We need the top float block for the middle of a deep-sea vehicle. It must give lift at 70 MPa and fill the room between two thruster wells.

Datum: the centreline, the middle of the block's bay and the top of the block below; y runs aft.

- Under the top skin, at z = 285, the room is x = ±325 and y = −290 to 295. Ahead of this stand the two bow blocks, as high as this one; at the sides and aft the skin's rounded edges come down.
- Two M12 tie rods come up at (±240, 125) and end at z = 255. They carry washers 44 mm across and 4 thick, with nuts. The skin has 80 mm openings above them.
- The skin, 5 mm thick, is held down to the block by M8 × 30 screws at (±70, 0).

In water this block and the two under it push up with 181 kgf at y = 22, which the rods hold. The lowest block stands on the vehicle's roof plate, with its aft edge at y = 320. One a year.

Lift wants volume, so the block fills its bay: 640 × 580 × 285 mm, with up to 5 mm to spare at the rounded edges of the skin. Ahead it touches the bow blocks, so it must not be sawn longer than 580. The sides are square because the wells leave no use for a slope.

The material is PP-based syntactic foam with a specific gravity of 0.56. Its 0.105 m³ lifts 0.105 × 465 = 49 kgf. Solid PP would give about 13. The grade must be proved at 70 MPa before it is cut.

Each rod passes a 22 mm hole, loose enough to drop the block over both. An 80 mm pocket, 60 mm deep, sinks washer and nut and admits a socket. The rod's end stays 30 mm below the top. The lift acts 103 mm ahead of the rods, so it also tips the three blocks onto their aft edge, 195 mm behind the rods. This adds 181 × 103 / 195 = 96 kgf to the rods' pull. Each washer then presses the foam with 277 × 9.81 / 2 = 1,360 N over 1,140 mm², or 1.2 MPa.

Two M8 threads, 30 mm deep, take the skin's screws. A single block needs no mould: it is sawn from a cast slab, pocketed and drilled.

The part in OpenSCAD (millimetres):

```openscad
// Upper waist foam.

$fn = 96;
eps = 0.01;

PITCH = 1.25;  // M8
TAP_DRILL = 6.8;
SKIN_T = 5;
SKIN_TOP = 2590;
FOAM_LEVELS = [2300, SKIN_TOP - SKIN_T];
POCKET_D = 80;
ROD_HOLE_D = 22;
FOAM_Y = [245, 825];
RODS = [[-240, 660], [240, 660]];
WAIST_X = 320;
POCKET_DEPTH = 60;
SKIN_SCREWS = [[70, 535]];  // on the port side; they hold the skins to the foam

height = FOAM_LEVELS[1] - FOAM_LEVELS[0];
length = FOAM_Y[1] - FOAM_Y[0];
middle = (FOAM_Y[0] + FOAM_Y[1]) / 2;

// A hole down from the top face.
module hole(d, depth) {
    translate([0, 0, height - depth])
        cylinder(d = d, h = depth + eps);
}

// Blind threads, drilled three pitches deeper.
module tapped(d, depth) {
    hole(d, depth);
    hole(TAP_DRILL, depth + 3 * PITCH);
}

difference() {
    translate([-WAIST_X, -length / 2, 0])
        cube([2 * WAIST_X, length, height]);

    for (p = RODS)
        translate([p[0], p[1] - middle, 0]) {
            hole(ROD_HOLE_D, height + eps);
            hole(POCKET_D, POCKET_DEPTH);
        }

    for (side = [1, -1], p = SKIN_SCREWS)
        translate([side * p[0], p[1] - middle, 0])
            tapped(8, 30);
}
```
